- Keeps dust out of a telescopic camera mast at the mouth of its outer tube.
- Outer tube: bore 86 × 62, corners R5. Datum is its middle.
- Sliding tube: 70 × 44 outside, left as extruded, corners R4, centred 4 behind the datum. It travels 450 at 80 mm/s and can wander 0.1 to any side.
- A plastic guide fills the bore up to 3 below the tube's end; the camera head closes down to 1 above that end.
- Drag must stay below 10 N, because only 30 N and the mast's own 19 N of weight bring it down.
- Dry factory air; 20 a year.

The wiper must touch the sliding tube all round without gripping it. A rubber lip would need a mould and would drag more on an anodised tube. Felt gives way, holds dust and can be laser-cut from sheet.

It is a flat ring 3 mm thick, which fills the space above the guide and ends flush with the tube's mouth. The opening is 68.8 × 42.8 mm, so the felt presses by 0.6 mm on each side. The tube's wander takes 0.1 mm of that on the far side. The extruded tube may be some 0.4 mm under size and the felt's opening as much over, which takes another 0.4 mm from each side and leaves a press of 0.1 mm. With a press of only 0.1 mm to begin with, the wander alone would use it up, and the ring could stand 0.4 mm clear of the tube and let dust in. Drag grows with the press, which reaches 1.0 mm where the tube is as much over size and the opening as much under. That squeezes the felt by about an eighth of its width. If soft felt then pushes back with some 0.02 N/mm², 660 mm² of contact at a friction of 0.3 gives a drag of about 4 N. This is an estimate, and drag is to be measured at that opening on the largest tube.

Outside it is 85.8 × 61.8 mm, an easy fit for bonding into the bore with the sliding tube in place, which centres it. Because the sliding tube sits off centre, the ring is 13.5 mm wide in front, 8.5 mm at the sides and 5.5 mm behind.

CAD program (build123d, mm):

```python
"""Mast wiper. Soft felt, which drags by a few newtons."""

from build123d import *

MAST_W = 92
MAST_D = 68
MAST_CORNER = 8
MAST_WALL = 3
INNER_W = 70
INNER_D = 44
INNER_CORNER = 4
INNER_Y = 4
WIPER_T = 3


def mast_section(sunk=0):
    with BuildSketch() as sketch:
        RectangleRounded(MAST_W - 2 * sunk, MAST_D - 2 * sunk, MAST_CORNER - sunk)
    return sketch.sketch


def inner_section(sunk=0):
    with BuildSketch() as sketch:
        with Locations((0, INNER_Y)):
            RectangleRounded(INNER_W - 2 * sunk, INNER_D - 2 * sunk, INNER_CORNER - sunk)
    return sketch.sketch


WIPE = 0.6  # press on each side: outlasts the tube's wander and the tolerances of tube and felt


def wiper_outline():
    with BuildSketch() as sketch:
        add(mast_section(MAST_WALL + 0.1))
        add(inner_section(WIPE), mode=Mode.SUBTRACT)
    return sketch.sketch


with BuildPart() as wiper:
    extrude(wiper_outline(), WIPER_T)

result = wiper.part
```
